The two legs of a pallet stacker stick out under its forks and are welded to the foot of the mast. Each leg's outer wall is tied to the structure above by a mast upright. The inner wall has nothing above it yet, and this part is to support it.

Datum: the line where the bulkhead's front face meets the top of the base plate.

- Base plate: 12 mm steel, reaching 104 mm forward. The leg's 10 mm inner wall runs forward beneath it.
- Bulkhead: 6 mm steel, upright. A 10 mm deck meets its back between 150 and 160 mm up.
- Load: half of the leg's root moment, 4.7 kN m, lifting the leg's front end.
- Over the leg's inner wall, the lowered carriage comes to 112 mm from the bulkhead, just above the base plate.
- Indoors. 1600 a year, two to a truck.

The 6 mm bulkhead would bend if the leg's moment reached it low down, so I take the moment up to where the deck backs it. The gusset is 162 mm high, just past the deck's top face.

It stands mostly over the leg's inner wall, 10 mm thick like that wall, and runs 102 mm along the base plate. This leaves 10 mm to the lowered carriage. Along the bulkhead its section modulus is 10 x 162²/6 = 43,700 mm³, so 4.7 kN m gives 107 MPa, well inside S355.

The front edge rises 30 mm and then slopes back to a 20 mm wide top, since the moment fades toward the front. A flat plate with straight edges suits laser cutting, then tumbling before it is welded to both plates.

The model, in CadQuery:

```python
"""Leg gusset. Ties the inner wall of a leg to the bulkhead at the height of the deck

Drawn in side view, x forward and y up; the datum line is at x = -184, y = 88.
"""

import cadquery as cq

CLEARANCE = 26  # under legs and forks
LEG_HEIGHT = 50
LEG_TOP = CLEARANCE + LEG_HEIGHT
MAST_REAR = -184
BASE_T = 12
BASE_TOP = LEG_TOP + BASE_T
BASE_FRONT = -80
GUSSET_T = 10
GUSSET_TOP = 250

gusset = (
    cq.Workplane("XY")
    .polyline([
        (MAST_REAR, BASE_TOP),
        (BASE_FRONT - 2, BASE_TOP),
        (BASE_FRONT - 2, BASE_TOP + 30),
        (MAST_REAR + 20, GUSSET_TOP),
        (MAST_REAR, GUSSET_TOP),
    ])
    .close()
    .extrude(GUSSET_T)
)

result = gusset
```
